At the far end of a slide beam we need one piece that closes the tube and holds the end of a bellows. The tube is 250 × 200 mm outside with 20 mm corner radii. Take its top face and centre line as datum. The bellows' end frame is held by three M5 screws, at x = -95, 0 and 95. On the moving carriage the matching screws sit 53 mm above the datum, and the two rows should agree within 1 mm. Tooling on the carriage may sweep past 63 mm above the datum, so stay below that. The only load is the pull of the folded bellows. Indoors, some dust. We build 200 a year.

One plate does both jobs: the tube's outline carried 60 mm higher, so 250 × 260 with the same 20 mm corners. Its top stays 3 mm below the passing tooling. The sides and bottom line up with the tube, and the weld there can be dressed flush.

The screw holes lie 8 mm below the top edge, which puts them 52 mm above the tube. At 7 mm diameter they give an M5 screw 1 mm of play each way, enough to meet the carriage's row at 53.

It is S235, 10 mm thick, laser cut. The three holes are small for the plate's thickness, so they are drilled afterwards.

The model, in build123d:

```python
"""Tall end plate. Origin: middle of its outer face, 70 below the tube's top face; Y points up, Z towards the tube."""

from build123d import *

BEAM_W = 250
BEAM_R = 20
TALL_T, TALL_H = 10, 260
BELLOWS_PITCH = 95
BELLOWS_HOLE_D, BELLOWS_HOLE_DROP = 7, 8


def row(middle, pitch, count):
    return [middle + pitch * (k - (count - 1) / 2) for k in range(count)]


def grid(xs, ys):
    return [(x, y) for x in xs for y in ys]


BELLOWS_XS = row(0, BELLOWS_PITCH, 3)

with BuildPart() as plate:
    with BuildSketch():
        RectangleRounded(BEAM_W, TALL_H, BEAM_R)
    extrude(amount=TALL_T)
    with Locations(grid(BELLOWS_XS, [TALL_H / 2 - BELLOWS_HOLE_DROP])):
        Hole(BELLOWS_HOLE_D / 2)

result = plate.part
```
